A 0.98 kg battery pack, 120 mm wide, hangs under a robotic mower and needs something to carry it from below that an owner can take off with a screwdriver. Two 8 mm bosses for 3.9 mm screws face down, 70 mm to each side of the pack's middle and 40.4 mm above its underside; side walls stand 77.9 mm from the middle, and a hatch leaves 4.8 mm free under the pack. Above the pack lies a foam pad of 60 × 100 mm, which the strap has to hold squeezed from 2 to 1.4 mm. The bay can get damp, the parcel gives shocks of 25 g, and 30,000 are needed a year.

At 25 g the pack pulls with 0.98 × 9.81 × 25 = 240 N, and under 5 mm is free below it. A thin metal strap fits there. I choose stainless 304, 1 mm thick and 20 mm wide, stamped and bent in a progressive die; it needs no coating in the damp.

The strap is a hat section. Its middle lies flat under the pack, its legs stand 1.5 mm clear of the pack's sides, and its feet turn outward under the bosses. The legs stay close to the pack's edges, so the load goes up them and hardly bends the middle.

The feet are the weakest place. Each carries 120 N about 4.3 mm from the edge of its screw head, which gives 120 × 4.3 / 3.33 mm³ = 155 MPa, below the roughly 200 MPa at which 304 yields. The foam pad presses down as well. A soft polyurethane foam pushes with about 0.005 MPa at this squeeze, so 0.005 × 6000 mm² = 30 N; each foot then carries 135 N and sees 135 × 4.3 / 3.33 = 174 MPa, which still holds. The feet yield at 200 × 3.33 / 4.3 = 155 N each, so the pad may push with 2 × (155 − 120) = 70 N at most, or 0.012 MPa. A firm sponge rubber pushes harder than that and must not be used. The feet end 76 mm from the middle, clear of the walls. Every bend has an inside radius of 1 mm, equal to the thickness.

The part in CadQuery (millimetres):

```python
"""Battery strap. A hat section; z = 0 is the underside of its middle."""

import cadquery as cq

CLEAR4 = 4.4
GASKET_T, GASKET_SET = 2, 0.6  # foam pad above the pack, held squeezed by 30% by the strap
GASKET_GAP = GASKET_T - GASKET_SET
FLOOR_Z = 126
PACK = (78, 120, 52)
PACK_Z = FLOOR_Z - 3 - GASKET_GAP - PACK[2]
STRAP_T, STRAP_W, STRAP_Y, STRAP_Z = 1, 20, 70, 110
SIDES = (-1, 1)


def across(half):
    """A whole outline from its half on the + side of its first coordinate."""
    return [*half, *[(-y, z) for y, z in reversed(half)]]


STRAP_RISE, STRAP_SIDE, STRAP_END, STRAP_BEND = STRAP_Z - PACK_Z, PACK[1] / 2 + 1.5, STRAP_Y + 6, 1

t, r = STRAP_T, STRAP_BEND
half = [
    (STRAP_SIDE + t, 0),
    (STRAP_SIDE + t, STRAP_RISE),
    (STRAP_END, STRAP_RISE),
    (STRAP_END, STRAP_RISE + t),
    (STRAP_SIDE, STRAP_RISE + t),
    (STRAP_SIDE, t),
]


def inside_bend(edge):
    c = edge.Center()
    return abs(c.y) < STRAP_Y and t / 2 < c.z < STRAP_RISE + t / 2


def outside_bend(edge):
    c = edge.Center()
    return abs(c.y) < STRAP_Y and not t / 2 < c.z < STRAP_RISE + t / 2


strap = (
    cq.Workplane("YZ")
    .polyline(across(half))
    .close()
    .extrude(STRAP_W / 2, both=True)
    .edges("|X")
    .filter(inside_bend)
    .fillet(r)
    .edges("|X")
    .filter(outside_bend)
    .fillet(r + t)
)

screw_holes = (
    cq.Workplane("XY")
    .workplane(offset=STRAP_RISE - 1)
    .pushPoints([(0, s * STRAP_Y) for s in SIDES])
    .circle(CLEAR4 / 2)
    .extrude(3)
)

result = strap.cut(screw_holes)
```
